- Closes the underside of a drone's front motor housing, which holds a speed controller.
- Datum: motor axis on the housing's flat lower face; the arm tube lies toward -x.
- The housing's outline is a circle of 24 mm radius with a neck 28 mm wide toward -x, blended by 5 mm radii.
- A tube clamp fills the neck from x = -28.2 outward.
- Two bosses tapped M2.5 at (0, ±18.6).
- When the arms fold, another arm's sleeve passes 3 mm below the housing's face. A screw head on it stands about 0.5 mm higher, but keeps clear of both bosses.
- Rain gets in beside the motor leads, near x = -24, and must find its way out.
- No load but air and vibration. 600 a year.

Height decides this lid. At most 3 mm is free below the housing, so I use flat 1 mm sheet. With low screw heads of 0.9 mm, 1.1 mm remains for the passing sleeve. A dished or printed cover would use that up for nothing.

The blank is laser cut from 5052 and anodised. It follows the housing's outline, so no edge stands out to catch a cable or a glove, and it ends at x = -27.9, 0.3 mm short of the clamp. Two 2.7 mm holes meet the bosses. A 2.5 mm drain at x = -22 lies close to where the rain comes in. It stays open, so the controller above has to be a waterproof one.

The part in FreeCAD (millimetres):

```python
"""Housing lid. z = 0 is its outer face, and the housing's lower face lies at z = 1."""

import math
import FreeCAD as App
import Part
from FreeCAD import Vector

M25_CLEAR = 2.7
LOBE_AT = 18.6
LOBE_ANGLES = (90, -90)
FRONT_CUP_R = 24
LID_T, DRAIN_D, DRAIN_X = 1, 2.5, -22  # rain that comes in by the motor's leads runs out here
FRONT_NECK_HALF = 14
FRONT_FILLET_R = 5
FRONT_CAP_X = -32.7
FRONT_CAP_L = 9

Z = Vector(0, 0, 1)
LOBES = [App.Rotation(Z, a).multVec(Vector(LOBE_AT, 0, 0)) for a in LOBE_ANGLES]


def about_x(p):
    return Vector(p.x, -p.y, p.z)


def front_plan():
    """The round cup and its neck, with fillets where they meet."""
    end_x = FRONT_CAP_X + FRONT_CAP_L / 2 + 0.3
    reach = FRONT_CUP_R + FRONT_FILLET_R
    y = FRONT_NECK_HALF + FRONT_FILLET_R
    centre = Vector(-math.sqrt(reach**2 - y**2), y, 0)

    corner = Vector(end_x, FRONT_NECK_HALF, 0)
    on_neck = Vector(centre.x, FRONT_NECK_HALF, 0)
    on_cup = centre * (FRONT_CUP_R / reach)
    way = (on_neck - centre) + (on_cup - centre)
    middle = centre + way * (FRONT_FILLET_R / way.Length)

    edges = [
        Part.LineSegment(corner, about_x(corner)),
        Part.LineSegment(about_x(corner), about_x(on_neck)),
        Part.Arc(about_x(on_neck), about_x(middle), about_x(on_cup)),
        Part.Arc(about_x(on_cup), Vector(FRONT_CUP_R, 0, 0), on_cup),
        Part.Arc(on_cup, middle, on_neck),
        Part.LineSegment(on_neck, corner),
    ]
    return Part.Face(Part.Wire([e.toShape() for e in edges]))


lid = front_plan().extrude(Vector(0, 0, LID_T))
holes = [Part.makeCylinder(M25_CLEAR / 2, LID_T + 2, p - Z) for p in LOBES]
holes.append(Part.makeCylinder(DRAIN_D / 2, LID_T + 2, Vector(DRAIN_X, 0, -1)))
for hole in holes:
    lid = lid.cut(hole)

result = lid
Part.show(result)
```
